Inside a robot's wrist, a belt pulley has to drive a mitre gear through a sealed wall. Design the shaft between them. Distances run along its axis from the point where the two mitre gears' axes cross.

- Mitre gear: bore 8, from 10.2 to 22, keyway for a 3 x 3 x 10 key. The mating gear's shaft comes within 9 mm of the crossing point.
- Bearings, 8 x 19 x 6: at 23 to 29 and 53.5 to 59.5. Their inner rings are bonded on.
- Lip seal for an 8 mm shaft: 47 to 52.
- Spacer ring to 61, then a pulley, bore 8, 12 wide, with the same key.
- A set screw in the gear's hub and one in the pulley press on the keys and keep both in place along the shaft.
- The gear goes on from one end; seal, second bearing and pulley from the other.
- Torque 0.48 N m rated, 1.44 N m peak, reversing, at up to about 2,800 rpm.
- Yearly number: 400.

Every neighbour fits an 8 mm shaft, so the shaft is 7.98 mm along almost its whole length. That leaves room for the bonding compound and lets the pieces slide on from both ends.

At peak, the shear stress in the plain shaft is 16 x 1,440 / (π x 8³) = 14 MPa. The keyseats raise it, but C45 bar has ample reserve without hardening. The seal's lip does need a hard, smooth track, though. The shaft is turned and the keyseats are milled; then the band from 46 to 53 is induction-hardened to at least 45 HRC and plunge-ground to 7.98 mm, at Ra 0.2 to 0.8 µm. Turning marks there would pump grease past the lip.

- **Length:** from 9 to 73, 64 mm in all. It passes the gear's front by about 1 mm and ends flush with the pulley.
- **Collar:** 11 mm across and 1 mm wide, from 22 to 23. The gear's hub stops on one side and the first bearing's inner ring on the other, so one feature sets both positions.
- **Keyseats:** 3 mm wide, 10 mm long and 1.8 mm deep, at 11 to 21 and 62 to 72. The key's side pressure is 360 N / (7 x 1.2) = 43 MPa at peak.
- **Edges:** 0.2 mm chamfers at the ends. They are too small to lead the seal's lip on, and the pulley's keyseat could cut it, so the seal must go on over a thin, tapered fitting sleeve that reaches past the keyseat.

The model, in FreeCAD:

```python
"""J6 input shaft."""

import FreeCAD as App
import Part
from FreeCAD import Vector

KEY = (3, 10)  # width, length
REDUCER_LENGTH = 30
SLIP = 0.04  # the shaft is half of this under the bore
HUB_X = 23
INPUT_BEARING = (8, 19, 6)
KEY_DEPTH = 1.8  # DIN 6885: in the shaft


def keyseat(start):
    """A round-ended slot for the motor's key, in a shaft of its size along z."""
    wide, long = KEY
    r = wide / 2
    x = SHAFT_D / 2 - KEY_DEPTH
    low, high = start + r, start + long - r
    outline = Part.Wire([
        Part.LineSegment(Vector(x, r, low), Vector(x, r, high)).toShape(),
        Part.Arc(Vector(x, r, high), Vector(x, 0, start + long), Vector(x, -r, high)).toShape(),
        Part.LineSegment(Vector(x, -r, high), Vector(x, -r, low)).toShape(),
        Part.Arc(Vector(x, -r, low), Vector(x, 0, start), Vector(x, r, low)).toShape(),
    ])
    return Part.Face(outline).extrude(Vector(wide, 0, 0))


MITRE_BACK = 22
SHAFT_D = 8
INPUT_BEARING_X = (MITRE_BACK + 1, HUB_X + REDUCER_LENGTH + 0.5)
INPUT_END, PULLEY_SPACER = INPUT_BEARING_X[1] + INPUT_BEARING[2], (8.2, 11, 1.5)  # each driven pulley runs right beside a bearing
PULLEY_X = INPUT_END + PULLEY_SPACER[2]
PULLEY_RIM = 1
PULLEY_FACE = 10
PULLEY_W = 2 * PULLEY_RIM + PULLEY_FACE
PULLEY_END = PULLEY_X + PULLEY_W
MITRE_KEY = MITRE_BACK - 11
PULLEY_KEY = PULLEY_X + 1

start = 9
edge = 0.2
r = (SHAFT_D - SLIP / 2) / 2
collar_r = 11 / 2

# Half section: points (radius, level)
profile = [
    (0, start),
    (r - edge, start),
    (r, start + edge),
    (r, MITRE_BACK),
    (collar_r - edge, MITRE_BACK),
    (collar_r, MITRE_BACK + edge),
    (collar_r, INPUT_BEARING_X[0] - edge),
    (collar_r - edge, INPUT_BEARING_X[0]),
    (r, INPUT_BEARING_X[0]),
    (r, PULLEY_END - edge),
    (r - edge, PULLEY_END),
    (0, PULLEY_END),
]
points = [Vector(0, radius, level) for radius, level in profile]
section = Part.Face(Part.makePolygon(points + points[:1]))
blank = section.revolve(Vector(0, 0, 0), Vector(0, 0, 1), 360)

cuts = [keyseat(MITRE_KEY), keyseat(PULLEY_KEY)]

result = blank.cut(cuts)
Part.show(result)
```
